- Fixes a front corner of a mower's sheet steel hood to the shelf below it.
- Datum: an M6 thread in the flat shelf, its axis upright. The screw goes in from above.
- The hood's skirt is 1.5 mm steel and stands upright, its inner face 14 mm from the axis. It is flat there from 14 mm on one side of the axis to well past it on the other.
- The hood may sit up to 1 mm out of place.
- Load: hood and guards weigh about 11 kg and at worst hang on four screws, so a 3 g bump lifts with some 80 N here.
- Rain and vibration.
- 800 a year.

A small flat tab, welded by one edge inside the skirt, lies on the shelf and takes the screw. It is laser-cut from 3 mm S235 and needs no fold, because skirt and shelf already stand at right angles.

The tab is 26 mm long, 13 mm to each side of the screw, so its welded edge stays on the skirt's flat part by 1 mm. It is 23 mm deep, with the two free corners rounded. The hole is 8 mm for an M6 screw, which gives the 1 mm each way that the hood needs.

In a bump, 80 N × 14 mm bends it at the weld with 1.1 N m, 29 MPa.

CAD program (build123d, mm):

```python
"""Hood tab. Welded inside the skirt's nose and screwed to the shelf; its origin is the screw's axis."""

import math
from build123d import *

HOOD_TAB = (26, 23, 3)
HOOD_TAB_HOLE = (14, 14)


def outline(*corners):
    """A face through corners (x, y), rounded where a radius follows."""
    points, edges, ends = [Vector(c[0], c[1]) for c in corners], [], []
    for k, corner in enumerate(corners):
        p, radius = points[k], corner[2] if len(corner) > 2 else 0
        if not radius:
            ends.append((p, p))
            continue
        a, b = (points[k - 1] - p).normalized(), (points[(k + 1) % len(points)] - p).normalized()
        half = math.acos(a.dot(b)) / 2
        ends.append((p + a * radius / math.tan(half), p + b * radius / math.tan(half)))
        edges.append(Edge.make_three_point_arc(ends[-1][0], p + (a + b).normalized() * (radius / math.sin(half) - radius), ends[-1][1]))
    edges += [Edge.make_line(a[1], b[0]) for a, b in zip(ends, ends[1:] + ends[:1]) if (a[1] - b[0]).length > 1e-6]
    face = Face(Wire(edges))
    return face if face.normal_at().Z > 0 else -face


(length, width, t), edge = HOOD_TAB, HOOD_TAB_HOLE[1]
with BuildPart() as tab:
    with BuildSketch():
        add(outline((-length / 2, edge), (-length / 2, edge - width, 6), (length / 2, edge - width, 6), (length / 2, edge)))
        Circle(4, mode=Mode.SUBTRACT)
    extrude(amount=t)

result = tab.part
```
